Pressing this button anywhere on its face, with 5 to 20 N, must stop a robotic mower. It turns on two 3 mm pins in ears whose inner faces stand at x ±44.9. With the hinge line's middle as datum and y forward, the tray floor lies at z −5.5. The well round the button is 97.8 mm wide, reaches back to y −78 and has its rim at z 11. Ahead of y −12 a keypad lid covers everything, leaving 6 mm over the hinge line. Two springs of 0.55 N/mm, 26 mm long when free, stand round pegs 8 mm high at x ±28, y −60. Two 6 × 5 mm magnets at x ±12, y −68 must start 4.5 mm above the tray; sensors below it switch at little over half of a 4.5° stroke. Under the magnets the tray has a sump 38 mm wide and 2.5 mm deep, from y −78 to −60, which drains to the rear. Grit and rain get in. 30,000 a year.

A plunger this wide jams when pressed at a corner, so the button is a lever. Its face starts 26 mm behind the hinge, which leaves no dead spot. Two 3 mm arms run forward under the lid to the pins.

The springs fit at 21.8 mm and press with 7.3 N together where the sensors switch. At 60 mm that is 440 N mm. Over levers of 26 to 74 mm, the face needs 17 to 6 N.

At rest, toes ahead of the hinge stand on the tray and stop the button from rising. Pegs 9 mm long inside the springs meet the tray's pegs and end the stroke. The skirt's edge is slanted so that 3 mm stays free under it even then. The magnets' bosses dip 1.2 mm into the sump and keep 1.3 mm there.

Grit could block level arms too. With their underside 1.5 mm over the tray 8 mm behind the pins, the gap would close to 0.9 mm at the end of the stroke, and a grain wedged there could stop the button before the sensors switch. So the skirt's slant runs on under the arms, with its 3 mm free, to a round eye of 4 mm radius about each pin. The eye stands 1.5 mm over the tray and turns without closing its gap; a grain caught under it pushes at the pin, hardly against the turn.

It is one ASA moulding with 2.2 mm walls, 2.8 mm in the middle of the top, coloured right through. Two bosses hold the glued magnets, and the slightly domed top sheds water.

CAD program (FreeCAD, mm):

```python
"""Stop button. A lever. Drawn in place on the mower: the brief's datum, the hinge line's middle, lies at (0, 14, 243.5)."""

import math
import FreeCAD as App
import Part
from FreeCAD import Vector

SIDES = (-1, 1)  # left, right
DRAFT = 1
PIN_D = 3
PIN_PLAY = 0.2
TRAY_Z = 238
PLINTH_Z = 254.5
BUTTON = [(47.5, -63, 17), (47.5, -8, 6)]
BUTTON_TOP, BUTTON_CROWN, BUTTON_WALL = 262, 0.6, 2.2
BUTTON_HINGE, BUTTON_PUSH, BUTTON_ARM, BUTTON_TOE = (14, 243.5), 4.5, (41.5, 44.5), 27  # it hinges ahead of its face, under the keypad lid
BUTTON_PEG = 9
BUTTON_EYE = 4  # radius of the arms' underside about the pins
SKIRT_CLEAR = 3
BUTTON_SPRINGS, BUTTON_MAGNETS = [(s * 28, -46) for s in SIDES], [(s * 12, -54) for s in SIDES]
MAGNET_D = 6
SIGNAL_H = 5


def tan(degrees):
    return math.tan(math.radians(degrees))


def ring(half, z, inset=0):
    """A symmetric rounded rectangle as a wire at height z, moved inward by inset."""
    (x0, y0, r0), (x1, y1, r1) = half
    r0, r1 = max(r0 - inset, 0.4), max(r1 - inset, 0.4)
    x0, y0 = x0 - inset - r0, y0 + inset + r0
    x1, y1 = x1 - inset - r1, y1 - inset - r1
    arcs = []
    for x, y, r, start in ((x0, y0, r0, -90), (x1, y1, r1, 0), (-x1, y1, r1, 90), (-x0, y0, r0, 180)):
        angles = [math.radians(start + a) for a in (0, 45, 90)]
        arcs.append([Vector(x + r * math.cos(a), y + r * math.sin(a), z) for a in angles])
    edges = []
    for a, b in zip(arcs, arcs[1:] + arcs[:1]):
        edges.append(Part.Arc(*a).toShape())
        edges.append(Part.LineSegment(a[2], b[0]).toShape())
    return Part.Wire(edges)


def tiers(*wires):
    return Part.makeLoft(list(wires), True, True)


def polygon(points):
    """A closed wire through the points."""
    return Part.makePolygon(points + points[:1])


def boss(r, root, tip, x, y):
    """A drafted peg of radius r at its tip, hanging from its root."""
    return Part.makeCone(r, r + (root - tip) * tan(DRAFT), root - tip, Vector(x, y, tip))


def across(points, x0, x1):
    """A side view (y, z), drawn across the mower from x0 to x1."""
    return Part.Face(polygon([Vector(x0, y, z) for y, z in points])).extrude(Vector(x1 - x0, 0, 0))


def magnet_seat(height, depth, x, y, z):
    """The pocket for a glued magnet, which stands on z; its boss is cored to depth."""
    r = MAGNET_D / 2 + 0.06
    pocket = Part.makeCylinder(r, height + 1, Vector(x, y, z - 1))
    core = Part.makeCone(r - 0.6, r - 0.6 - (depth - height) * tan(DRAFT), depth - height, Vector(x, y, z + height))
    return pocket.fuse(core)


def pin_holes(x0, x1, y, z, d):
    return [Part.makeCylinder(d / 2, x1 - x0, Vector(s * x0, y, z), Vector(s, 0, 0)) for s in SIDES]


def button_arm():
    """The right arm, from the button's skirt forward past the hinge to its toe.."""
    y, z = BUTTON_HINGE
    root = BUTTON[1][1] - 3
    side = [(root, TRAY_Z - 1), (BUTTON_TOE + 0.2, TRAY_Z - 1), (BUTTON_TOE, TRAY_Z + 3), (y + 2, z + 3.5), (0, z + 5), (root, PLINTH_Z - 0.5)]
    return tiers(*(polygon([Vector(x + lean * (h - TRAY_Z) * tan(DRAFT), u, h) for u, h in side]) for x, lean in zip(BUTTON_ARM, (1, -1))))


BUTTON_MAGNET_Z = TRAY_Z + 4.5  # south poles down: 9 mT at the Hall switches, their 18 at little over half the stroke, and 37 at its end


def skirt_edge(y):
    """The height of the button's lower edge."""
    return TRAY_Z + SKIRT_CLEAR + (BUTTON_HINGE[0] - y) * tan(BUTTON_PUSH)


def button_underside():
    """At rest only the toes stand on the tray."""
    (y, z), r = BUTTON_HINGE, BUTTON_EYE
    eye = [(y + r * math.cos(math.radians(a)), z + r * math.sin(math.radians(a))) for a in range(214, 271, 8)]  # from the skirt's slant, which it meets at 214 degrees, to its lowest point
    return across([(-110, skirt_edge(-110)), *eye, (BUTTON_TOE - 5, z - r), (BUTTON_TOE - 3, TRAY_Z), (60, TRAY_Z), (60, 200), (-110, 200)], -80, 80)


def cap(w, *crown):
    return tiers(
        ring(BUTTON, TRAY_Z - 1 - w, w - 0.3),
        ring(BUTTON, PLINTH_Z + 0.5 - 0.3 * w, w + 0.2),
        ring(BUTTON, BUTTON_TOP - 1 - 0.7 * w, 3.2 + 0.8 * w),
        ring(BUTTON, BUTTON_TOP - w, 4.6 + 0.3 * w),
        *crown,
    )


wall, ceiling = BUTTON_WALL, BUTTON_TOP - BUTTON_WALL
arm = button_arm()
button = cap(0, ring(BUTTON, BUTTON_TOP + BUTTON_CROWN, 15))
button = button.fuse([arm, arm.mirror(Vector(0, 0, 0), Vector(1, 0, 0))])
button = button.cut(cap(wall))
button = button.cut(button_underside())

pegs = [boss(1.9, ceiling + 1, ceiling - BUTTON_PEG, x, y) for x, y in BUTTON_SPRINGS]
pegs += [boss(MAGNET_D / 2 + 1.5, ceiling + 0.6, BUTTON_MAGNET_Z, x, y) for x, y in BUTTON_MAGNETS]
button = button.fuse(pegs)

holes = [magnet_seat(SIGNAL_H, ceiling + 0.3 - BUTTON_MAGNET_Z, x, y, BUTTON_MAGNET_Z) for x, y in BUTTON_MAGNETS]
holes += pin_holes(40, 50, *BUTTON_HINGE, PIN_D + PIN_PLAY)
button = button.cut(holes)

result = button.removeSplitter()
Part.show(result)
```
